- Links a robot's crank to the rod that moves its elbow.
- Datum: the rod's middle plane; distances along the pin, positive away from the crank.
- Rod bearing: spherical roller, 25 × 52 × 23 mm, centred on the datum. The circlip in front of it leaves a 40 mm opening.
- Spacer: 20.2 mm bore, from −11.5 to −17.5 mm.
- Crank: 20 mm hole, from −17.5 to −40 mm; behind it a 3 mm washer and an M16 locknut 19.6 mm high.
- The bearing's inner ring must be clamped against the spacer.
- Load: 10.6 kN across the pin at peak, in either direction; about 23 kN in a crash.
- The nut's friction must be held from the front, as the rod hides the pin's sides.
- Open to the hall's air; 400 a year.

The pin is held on one side only, so it bends most at the crank's face, 17.5 mm from the load. There, 10,600 × 17.5 = 185 N m on a 19.97 mm section gives 237 MPa. A crash gives about 515 MPa. Heat-treated 42CrMo4 yields at some 750 MPa in this size, which leaves 235 MPa for the nut's preload.

From the front, the pin steps down so that it goes in from one side: a 32 mm head, a 25.01 mm seat for the bearing, 19.97 mm through spacer and crank, and an M16 thread. The nut pulls head, inner ring, spacer and crank together. The 25 mm seat ends 1 mm short of the bearing's rear face, so the ring meets the spacer first.

A 10 mm hexagon socket, 8 mm deep, holds the pin while the locknut is turned. It ends well ahead of the highly stressed section. The head passes through the circlip's opening. I turn the pin from bar, grind its two seats and blacken it.

The model, in FreeCAD:

```python
"""Crank pin."""

import math

import FreeCAD as App
import Part
from FreeCAD import Vector

SNUG = 0.01
SLIP = 0.03
EDGE = 0.5
ROD_THICK = 32
ROD_BEARING_WIDTH = 23  # 22205: static rating 44 kN, for 10.6 kN at peak torque
START = -66
CRANK_PIN = [(16, -41), (13, -37), (20 - SLIP, -10.5), (25 + SNUG, ROD_BEARING_WIDTH / 2), (32, ROD_THICK / 2)]  # diameter, end
CRANK_PIN_SOCKET = (10, 8, 11)  # a hexagon key holds the pin against its nut: flats, depth, depth drilled


def polar(radius, angle):
    return radius * math.cos(math.radians(angle)), radius * math.sin(math.radians(angle))


def polygon(points):
    return Part.Face(Part.makePolygon(points + points[:1]))


def drill(diameter, depth, top):
    """A blind hole that ends in the drill's point, down from the top."""
    r = diameter / 2
    return spin([(0, top + 1), (r, top + 1), (r, top - depth), (0, top - depth - 0.6 * r)])


def spin(points):
    """A body of revolution about the Z axis, from (radius, height) points."""
    face = polygon([Vector(r, 0, z) for r, z in points])
    return face.revolve(Vector(0, 0, 0), Vector(0, 0, 1), 360)


def turn(start, steps, edge):
    """A turned body, with every outer corner chamfered."""
    radii = [0] + [diameter / 2 for diameter, end in steps] + [0]
    points, z = [(0, start)], start
    for k, (diameter, end) in enumerate(steps):
        before, r, after = radii[k:k + 3]
        points += [(r - edge, z), (r, z + edge)] if before < r else [(r, z)]
        points += [(r, end - edge), (r - edge, end)] if after < r else [(r, end)]
        z = end
    return spin(points + [(0, z)])


def hexagon(flats, z):
    return polygon([Vector(*polar(flats / math.sqrt(3), 60 * k), z) for k in range(6)])


flats, depth, drilled = CRANK_PIN_SOCKET
head = ROD_THICK / 2
pin = turn(START, CRANK_PIN, EDGE)
pin = pin.cut(drill(flats + 0.2, drilled, head))
pin = pin.cut(hexagon(flats, head).extrude(Vector(0, 0, -depth)))

result = pin.removeSplitter()
Part.show(result)
```
